Please design the rotating nut of a linear valve actuator. It turns at 23 rpm and moves a stainless Tr14 x 3 screw, which cannot turn. The screw must hold its position without power, and the thread gets grease once, for life.

The datum is the underside of the lower bearing. Two angular contact bearings 7004, 20 x 42 x 12 mm, hold the nut both ways: one from 0 to 12 mm, the other from 14.5 to 26.5. Their inner rings are to be spaced by the nut. Above them the housing narrows to a 35 mm hole. A gear with a 19 mm bore, 7 mm wide, is pressed on from above and must rest at 31.5.

Thrust reaches 4,500 N up or down when someone cranks the drive hard by hand, with 5.4 N m at the gear. Off the valve, the screw's 16 mm shank stops against the nut's lower face, and a 4 mm cross pin against its upper one.

The drive is closed against dust and splashes. We make 3,000 a year.

A thread that slides under load on stainless steel wants a softer, greased partner, so the nut is turned from phosphor bronze. Its thread is 24 mm long, or eight turns. Each bears on π × 12.5 × 1.5 = 59 mm², so 4,500 N give 9.5 N/mm².

Above the thread the bore opens to 15 mm for the remaining 14.5 mm. This pocket stores grease, and the long trapezoidal tap runs out into it.

A collar 25 mm across and 2.5 mm wide separates the bearings and passes the thrust to either inner ring: 4,500 / 177 mm² = 25 N/mm². The 20 mm seats are ground to a light press fit in one setting, so both bearings share an axis. About 2.75 mm of bronze remains between seat and thread root.

At 31.5 mm the nut steps down to 19.03 mm. The step locates the gear, and the 0.03 mm of interference holds it. The flat end faces serve as the screw's stops.

The model, in OpenSCAD:

```openscad
// Drive nut. Tr14x3 (ISO 2904) under a pocket of grease; a collar between two bearing seats (k6), and the output wheel's seat.

$fn = 96;

BEARING_BORE = 20;
BEARING_W = 12;
NUT_COLLAR_D = 25;
NUT_COLLAR = 2.5;
SHIM_T = 0.5;
HOUSING_H = 2 * BEARING_W + NUT_COLLAR + SHIM_T;
OUTPUT_W = 7;
OUTPUT_Z = 4.5;
WHEEL_BORE = 19;
WHEEL_PRESS = 0.03;
SPINDLE_D = 14;
NUT_THREAD_L = 24;
GREASE_D = 15;

// The solid of revolution about z of a profile (radius, z).
module turned(points) {
    rotate_extrude()
        polygon(points);
}

NUT_SHOULDER = HOUSING_H + OUTPUT_Z;
NUT_L = NUT_SHOULDER + OUTPUT_W;

bore = SPINDLE_D / 2;
seat = BEARING_BORE / 2 + 0.005;
wheel = (WHEEL_BORE + WHEEL_PRESS) / 2;
collar = NUT_COLLAR_D / 2;

turned([
    [bore, 0],
    [seat, 0],
    [seat, BEARING_W],
    [collar, BEARING_W],
    [collar, BEARING_W + NUT_COLLAR],
    [seat, BEARING_W + NUT_COLLAR],
    [seat, NUT_SHOULDER],
    [wheel, NUT_SHOULDER],
    [wheel, NUT_L - 0.5],
    [wheel - 0.3, NUT_L],
    [GREASE_D / 2, NUT_L],
    [GREASE_D / 2, NUT_THREAD_L],
    [bore, NUT_THREAD_L]
]);
```
